- Joins a drone's leg to the skid under it.
- Skid: 20 mm aluminium tube along x, passing right through. Its fixing hole, 4.1 mm, is at x = -15.5 on the +y side.
- Leg: 25 x 1.5 mm aluminium tube along z, square to the skid, with a square-cut end 12 above the skid's axis. Its fixing hole, 4.1 mm, is at z = 30, also on +y.
- Only the +y side can be reached with a tool.
- In use the leg leans 18.5° about the skid's axis. The ground is 22 below that axis and the joint must stay clear of it.
- A hard landing sends 500 N up from the skid into the leg, and up to 67 N m about the y axis.
- Mud, sun, fertiliser and daily washing.
- Yearly need: 2,400.

Two crossing tubes of different size need two bores in one body. At 2,400 a year that is a moulding, here in glass-filled nylon, which doesn't corrode against the aluminium tubes. Two slides meet in the skid's sleeve and a third forms the leg's socket.

The landing load passes through the leg's end, not through the fixings. The end stands on a floor 2 mm thick at its thinnest, over the skid. With a 1.5 mm wall the end ring measures 111 mm², so 500 N press with 4.5 MPa.

The sleeve is 44 mm long and the socket 30 deep, to spread the 67 N m; a drop test must prove the nylon. Walls are 2.4 mm, and bores are 0.1 over the tubes so that they slide on. The sleeve's underside is 12.4 below the axis, well off the ground.

Blind rivets suit access from one side. Each head has a flat pad, 3 mm above the tube.

CAD program (CadQuery, mm):

```python
"""Skid tee. A sleeve along x with a socket for the leg; both rivets come from +y."""

import cadquery as cq

RIVET_HOLE_D = 4.1
CAST_DRAFT = 2
LEG_D = 25
SKID_D = 20
TEE_WALL = 2.4
TEE_PLAY = 0.1
TEE_RUN = 44
TEE_BRANCH = 42
TEE_FLOOR = 2
TEE_SCREW = 30
TEE_RUN_SCREW = -15.5
TEE_PAD_D = 9

LEG_START = SKID_D / 2 + TEE_FLOOR

TEE_PAD_T = TEE_WALL + 0.6
# Where the heads of the tee's two rivets bear.
SKID_TEE_RIVETS = [
    (TEE_RUN_SCREW, SKID_D / 2 + TEE_PAD_T, 0),
    (0, LEG_D / 2 + TEE_PAD_T, TEE_SCREW),
]

tee = cq.Workplane("YZ").circle(SKID_D / 2 + TEE_WALL).extrude(TEE_RUN / 2, both=True)
socket = (
    cq.Workplane("XZ")
    .polyline([
        (0, 0),
        (SKID_D / 2 - 2, 0),
        (SKID_D / 2 - 1, LEG_START - 6),
        (LEG_D / 2 + TEE_WALL, LEG_START - 1),
        (LEG_D / 2 + TEE_WALL, TEE_BRANCH),
        (0, TEE_BRANCH),
    ])
    .close()
    .revolve(360, (0, 0, 0), (0, 1, 0))
)
tee = tee.union(socket)
for x, y, z in SKID_TEE_RIVETS:
    pad = cq.Workplane("ZX", origin=(x, 0, z)).circle((TEE_PAD_D + 1) / 2).extrude(y, taper=CAST_DRAFT)
    tee = tee.union(pad)

skid_bore = cq.Workplane("YZ").circle((SKID_D + TEE_PLAY) / 2).extrude(TEE_RUN, both=True)
leg_bore = cq.Workplane("XY", origin=(0, 0, LEG_START)).circle((LEG_D + TEE_PLAY) / 2).extrude(TEE_BRANCH)
tee = tee.cut(skid_bore).cut(leg_bore)
for x, y, z in SKID_TEE_RIVETS:
    rivet_hole = cq.Workplane("ZX", origin=(x, 0, z)).circle((RIVET_HOLE_D + 0.1) / 2).extrude(y)
    tee = tee.cut(rivet_hole)

result = tee
```
